- Three of these hold a fixed plate at a set distance from the magnet body of a spring-applied brake: 9,000 a year.
- Between plate and body lie an armature of 4.8 mm, a lined disc of 4.8 mm and an air gap. The gap must be 0.2 mm, and stay within 0.15 to 0.25 with the tolerances of all three lengths.
- An M4 screw passes through each spacer, on an 89 mm circle, and clamps the plate.
- The armature slides along the spacers in round-ended slots 8.5 mm wide. It leans on them with 92 N in all when the brake holds.
- The magnet must not draw the armature sideways onto them.
- Dry, with some lining dust.

Length is what matters here: 0.2 + 4.8 + 4.8 = 9.8 mm. The spacer is turned from bar and faced to length in a second collet, to within 0.02 mm, which leaves the rest of the gap's 0.05 for armature and lining.

- Stainless 303 is practically non-magnetic, so the armature is not pulled against it. It turns well and needs no plating, which would add to the length.
- The outside is 8 mm, giving the armature 0.5 mm of play in its slots.
- The bore is 4.5 mm for the M4 screw, with a 1.75 mm wall. A screw preload of 3 kN on the 26 mm2 end face gives about 117 MPa.
- The outer edges are broken by 0.3 mm, so no burr there can tilt the spacer or catch the armature.
- The bore's edges are broken by 0.1 mm at both ends. Left sharp, they could carry a burr, and one of more than 0.02 mm would tilt the spacer and take it out of its length tolerance.

CAD program (CadQuery, mm):

```python
"""Brake spacer."""

import cadquery as cq

CLEAR = {3: 3.4, 4: 4.5, 5: 5.5, 8: 9}
BRAKE_GAP = 0.2
ARMATURE_T = 4.8
LINING_T = 4.8
SPACER_D = 8
SPACER_EDGE = 0.3
SPACER_BORE_EDGE = 0.1  # keeps burrs off the clamped end faces
SPACER_L = BRAKE_GAP + ARMATURE_T + LINING_T  # these three thicknesses hold the gap between 0.15 and 0.25

spacer = (
    cq.Workplane("XY")
    .circle(SPACER_D / 2)
    .extrude(SPACER_L)
    .edges("%CIRCLE")
    .chamfer(SPACER_EDGE)
    .faces(">Z")
    .workplane()
    .hole(CLEAR[4])
    .edges(cq.selectors.RadiusNthSelector(0))
    .chamfer(SPACER_BORE_EDGE)
)

result = spacer
```
